Twelve coils are wound straight onto a stator's teeth. At the front end this part keeps the wire off the iron and holds the coils in shape. Datum: the stack's end face and axis, angles from a tooth.
- Teeth: twelve, 9.5 wide; shoes' backs at 38.6 from the axis and slots' backs at 52.5, measured along the tooth.
- Slot liners, 0.25 thick, on the slots' backs, the teeth's flanks and the shoes' backs stand 4 mm out of the stack.
- Slot wedges, 1 thick, are pushed in from this end after winding. They lie on the liners behind the shoes, and their edges are 5.6 from the middle of the tooth.
- Locating slots in the stack: three, radial, 3.1 x 2.5, on a 112 circle at 0, 150 and 210 degrees.
- Coils: 50 turns of 1.0 mm wire under winding tension, up to 140 C, then dipped in varnish. Over the end of a tooth they build 4.6 at the inner end and 5.2 at the outer.
- Room: radius 37 to 59, 12 mm high, but only 9.5 from radius 56.2 outward, where the front shield's spigot stands.
- 12,000 a year.

Heat, varnish and thin walls point to glass-filled PPS, injection moulded. The grade is brittle, so walls are about 1.3 and inside corners, except at the pegs' roots and under the caps' steps, have a radius of at least 0.65.

A ring lies on the stack and carries a twelve-sided wall 10.5 high, which stops the coils on the outside. They reach 5.2 + 5.2 = 10.4 there, so a wall of 9 would leave their top layer free. The wall's corners pass 0.4 inside the spigot. From the wall a cap runs in over each tooth. It is 9.4 wide to fit between the two liners, and 5.2 high. A crown of that width, rounded from the liners' ends up, would start 0.37 inside their outer faces, and the first turn would bend over their edges and could tear them. So the cap laps them: from 4.2 up, 0.2 above their ends, it is 10.2 wide, 0.1 past their outer faces on each side, and the crown's 0.8 rounding starts above this step. The mould parts at the step, so the faces round the slots below it are drafted toward the stack. The corner under the step has no room for a radius, but the wire presses it shut. At the inner end a lip 14 wide and 10 high keeps the turns, which reach 5.2 + 4.6 = 9.8 there, out of the bore. The caps are cored from below to keep the wall even, and wall, caps and lips have 1 degree of draft.

Three tapered pegs of 2.4 enter the radial slots and centre the part in spite of shrinkage. Their uneven angles allow one position only.

CAD program (CadQuery, mm):

```python
"""End insulator."""

import math
import cadquery as cq

SLOTS = 12
SLOT_ANGLE = 360 / SLOTS
TOOTH_W = 9.5
SHOE_BACK = 38.6  # this and the next are measured along a tooth
SLOT_BACK = 52.5
PEG_CIRCLE = 112
PEG_ANGLES = (0, 150, 210)  # uneven, so that an insulator fits one way only
PEG = (2.4, 2.5)  # diameter, length
LINER_OUT = 4  # past each end of the stack: the creepage for 400 V
CAP_LAP = (10.2, LINER_OUT + 0.2)  # over the liners' ends: width, height of its step
CROWN_R = 0.8  # the wire bends round it
CAP_H = CAP_LAP[1] + 0.2 + CROWN_R  # of the insulator, over the end of a tooth
INSULATOR_T = 1.3
INSULATOR_D = 115
INSULATOR_H = 10.5
INSULATOR_DRAFT = 1  # degrees
INSULATOR_LEAN = math.tan(math.radians(INSULATOR_DRAFT))
ROOT_R = INSULATOR_T / 2  # in the insulators' inside corners
WALL_R = 0.8  # in the upright corners of their wall and cores
LIP = (14, 10, 1.3)  # width, height, thickness


def polar(radius, angle):
    return radius * math.cos(math.radians(angle)), radius * math.sin(math.radians(angle))


PEGS = [polar(PEG_CIRCLE / 2, a) for a in PEG_ANGLES]
COS_HALF, SIN_HALF = polar(1, SLOT_ANGLE / 2)


def rounded(points, radius):
    """A sketch through corners (x, y), all rounded."""
    return cq.Sketch().polygon([*points, points[0]]).vertices().fillet(radius)


def ring(apothem):
    """Corners of a polygon with a flat across each tooth."""
    return [polar(apothem / COS_HALF, (i + 0.5) * SLOT_ANGLE) for i in range(SLOTS)]


CAP_CORE = (SHOE_BACK + 0.6, SLOT_BACK - 0.5, TOOTH_W - 0.1 - 2 * INSULATOR_T)  # from, to, width

width, back, lip_back = TOOTH_W - 0.1, SLOT_BACK + 0.05, SHOE_BACK - 0.05
lean, step_lean = CAP_H * INSULATOR_LEAN, CAP_LAP[1] * INSULATOR_LEAN
foot = CAP_LAP[0] / 2 + step_lean  # half the cap's width at the stack, before the slots are cut below the step
under = 2 * step_lean + 0.05  # wall and lip stand back by this at the stack, and by 0.05 at the step

wall = (
    cq.Workplane(origin=(0, 0, INSULATOR_T))
    .placeSketch(rounded(ring(back + 1.5), WALL_R))
    .extrude(INSULATOR_H - INSULATOR_T, taper=INSULATOR_DRAFT)
)
room = (
    cq.Workplane()
    .placeSketch(rounded(ring(back), WALL_R))
    .extrude(INSULATOR_H, taper=-INSULATOR_DRAFT)
)
inside = INSULATOR_D / 2 - 0.5
insulator = (
    cq.Workplane()
    .circle(INSULATOR_D / 2)
    .extrude(INSULATOR_T)
    .union(wall)
    .edges(
        cq.selectors.BoxSelector(
            (-inside, -inside, INSULATOR_T - 0.1), (inside, inside, INSULATOR_T + 0.1), boundingbox=True
        )
    )
    .fillet(ROOT_R)
    .cut(room)
)

# the lip stands on the shoe, clear of the wedge's way
lip = (
    cq.Workplane(origin=(lip_back - LIP[2] / 2, 0, 0))
    .placeSketch(cq.Sketch().rect(LIP[2], LIP[0]).vertices().fillet(0.4))
    .extrude(LIP[1], taper=INSULATOR_DRAFT)
)
# cored from below
core = (
    cq.Workplane(origin=((CAP_CORE[0] + CAP_CORE[1]) / 2, 0, 0))
    .placeSketch(cq.Sketch().rect(CAP_CORE[1] - CAP_CORE[0], CAP_CORE[2]).vertices().fillet(WALL_R))
    .extrude(CAP_H - INSULATOR_T, taper=INSULATOR_DRAFT)
    .faces(">Z")
    .edges()
    .fillet(ROOT_R)
)
cap = (
    cq.Workplane("YZ", origin=(lip_back - 0.5, 0, 0))
    .polyline([(-foot, 0), (foot, 0), (foot - lean, CAP_H), (lean - foot, CAP_H)])
    .close()
    .extrude(back - lip_back + 1)
    .edges("|X and >Z")
    .fillet(CROWN_R)
    .union(lip)
    .edges(
        cq.selectors.BoxSelector(
            (lip_back - 0.3, -foot - 0.2, 0.1), (lip_back + 0.3, foot + 0.2, CAP_H + 0.1)
        )
    )
    .fillet(ROOT_R)
    .cut(core)
)
for i in range(SLOTS):
    insulator = insulator.union(cap.rotate((0, 0, 0), (0, 0, 1), i * SLOT_ANGLE))


def cap_meets_wall(edge):
    c = edge.Center()
    return 0.1 < c.z < CAP_H + 0.1 and back - 0.2 < math.hypot(c.x, c.y) < back + 0.5


insulator = insulator.edges().filter(cap_meets_wall).fillet(ROOT_R)

# the mould parts at the step: below it the slots widen toward the stack, and make room for the liners
slot_out, slot_in = back + under, lip_back - under
half_tooth = width / 2 - step_lean


def slot_corner(radius):
    """Where a tooth's side meets a flat, with x along the middle of the slot."""
    return radius * COS_HALF + half_tooth * SIN_HALF, radius * SIN_HALF - half_tooth * COS_HALF


(x_out, y_out), (x_in, y_in) = slot_corner(slot_out), slot_corner(slot_in)
slot = (
    cq.Workplane()
    .placeSketch(
        rounded(
            [
                (x_in, -y_in),
                (x_out, -y_out),
                (slot_out / COS_HALF, 0),
                (x_out, y_out),
                (x_in, y_in),
                (slot_in / COS_HALF, 0),
            ],
            WALL_R,
        )
    )
    .extrude(CAP_LAP[1], taper=INSULATOR_DRAFT)
)
for i in range(SLOTS):
    insulator = insulator.cut(slot.rotate((0, 0, 0), (0, 0, 1), (i + 0.5) * SLOT_ANGLE))

for x, y in PEGS:
    peg = cq.Solid.makeCone(PEG[0] / 2 - 0.15, PEG[0] / 2, PEG[1], cq.Vector(x, y, -PEG[1]))
    insulator = insulator.union(cq.Workplane(obj=peg))

result = insulator
```
